Under a toy quadcopter is a battery bay that needs a door, 100,000 a year. By the toy standard it may open only with a tool, and the fastener must stay with it. The door must stay on the craft and swing fully clear, 180 degrees.

Datum: craft's centre, z from the floor, nose to -y. The bay is 24.2 mm wide, its rear wall is at y = 25.5, and the belly's surface is at z = 18. The side walls, 0.9 mm thick, have 1.7 mm holes for hinge pins on the line y = -19.9, z = 18, in round lugs that reach down to z = 16.1. The pins are 1.5 x 5 mm, knurled on their inner ends, and end flush with x = ±13.

The frame has an M1.6 thread at x = 0, y = 23.1, starting at z = 21.6. The cell, 20.5 mm wide and 8 g, rests on the door at z = 19, pressed down by foam. The frame's own ribs beside the cell start at z = 21.9. The door must stay shut in a 1 m drop.

The door is a 1 mm ABS plate, flush with the belly and 0.25 mm clear of the side and rear walls. Moulded ABS is stiff enough at this thickness once it has ribs. These are up to 2.6 mm high along both sides and also keep the cell in line, about 21 mm apart.

The hinge line lies in the belly's plane, so the open door folds flat against the belly. Two knuckles, 3.6 mm thick, have 1.485 mm bores that grip the pins over 3.85 mm, while the pins turn freely in the frame.

At the other end an M1.6 screw with a 1.1 mm waist passes a 1.35 mm hole. Its thread is run through that hole once and then cannot fall back out. Behind the hole a collar rises to the frame's thread, with a 1.8 mm bore 2.6 mm deep. The loosened thread backs into it, so the screw's tip does not catch on the frame when the door swings.

The model, in CadQuery:

```python
"""Battery door."""

import math
import cadquery as cq

WALL = 0.9
DRAFT = 1
BOX_HALF = 13
BOX_Y = (-29.2, 26.4)
BOX_Z = 18
BAY_Y = (-22, BOX_Y[1] - WALL)
BAY_HALF = BOX_HALF - WALL
CELL_SIZE = (20.5, 32, 7)
CELL_PLAY = 0.3
DOOR_T, DOOR_GAP, DOOR_RIB_H = 1, 0.25, 2.6
DOOR_SCREW_AT = (0, 23.1)
DOOR_SCREW_L = 6
DOOR_THREAD_L = 2.4
RETAINER_D, COLLAR_BORE, DOOR_COLLAR_D = 1.35, 1.8, 4  # the thread is run once through the door's hole, and then backs into the collar
INSERT_Z = BOX_Z + DOOR_SCREW_L - DOOR_THREAD_L
HINGE_Y, KNUCKLE_D, KNUCKLE_L = -19.9, 3.6, 4.7
HINGE_PIN_L = 5
HINGE_PIN_SEAT = 1.485
BAY_RIBS_Y = (-11, 7)
HINGE_Z = BOX_Z  # in the belly's plane, so that the open door lies flat on it


def post(x, y, z0, z1, d, draft=DRAFT):
    """A round boss or core pin, d across at z0, that narrows toward z1."""
    high = z1 - z0
    return cq.Solid.makeCone(d / 2, d / 2 - high * math.tan(math.radians(draft)), high, cq.Vector(x, y, z0))


def pad(x, y, z0, z1, long, wide, draft=DRAFT):
    """A rib, block or pocket, long by wide at z0, that narrows toward z1."""
    less = abs(z1 - z0) * math.tan(math.radians(draft))
    return (
        cq.Workplane("XY", origin=(x, y, z0))
        .rect(long, wide)
        .workplane(offset=z1 - z0)
        .rect(long - 2 * less, wide - 2 * less)
        .loft(ruled=True)
    )


def hinge_seats(reach=HINGE_PIN_L):
    """The blind holes in the door's knuckles."""
    return (
        cq.Workplane("YZ", origin=(BOX_HALF - HINGE_PIN_L, HINGE_Y, HINGE_Z))
        .circle(HINGE_PIN_SEAT / 2)
        .extrude(reach)
        .mirror("YZ", union=True)
    )


half, (front, rear) = BAY_HALF - DOOR_GAP, (HINGE_Y, BAY_Y[1] - DOOR_GAP)
seat, top = BOX_Z + DOOR_T, BOX_Z + DOOR_T + DOOR_RIB_H

plate = (
    cq.Workplane("XY", origin=(0, (front + rear) / 2, BOX_Z))
    .rect(2 * half, rear - front)
    .extrude(DOOR_T)
    .edges("|Z and >Y")
    .fillet(0.8)
)

knuckles = (
    cq.Workplane("YZ", origin=(half - KNUCKLE_L, HINGE_Y, HINGE_Z))
    .circle(KNUCKLE_D / 2)
    .extrude(KNUCKLE_L)
    .mirror("YZ", union=True)
)

ribs = (
    cq.Workplane("YZ")
    .polyline([
        (front, seat),
        (rear - 1.5, seat),
        (rear - 1.5, seat + 0.4),
        (BAY_RIBS_Y[1] + 1, top),
        (front + 2.5, top),
        (front, seat + 0.6),
    ])
    .close()
    .extrude(half, both=True)
    .cut(pad(0, 0, top + 1, seat - 1, CELL_SIZE[0] + 2 * CELL_PLAY, 60))
    .intersect(pad(0, 0, seat, top + 1, 2 * (half - 0.2), 60))
)

door = (
    plate.union(knuckles)
    .union(ribs)
    .union(post(*DOOR_SCREW_AT, seat, INSERT_Z, DOOR_COLLAR_D))
    .cut(cq.Workplane("XY", origin=(*DOOR_SCREW_AT, BOX_Z)).circle(RETAINER_D / 2).extrude(DOOR_T))
    .cut(post(*DOOR_SCREW_AT, seat, INSERT_Z, COLLAR_BORE, -DRAFT))
    .cut(hinge_seats())
)

result = door
```
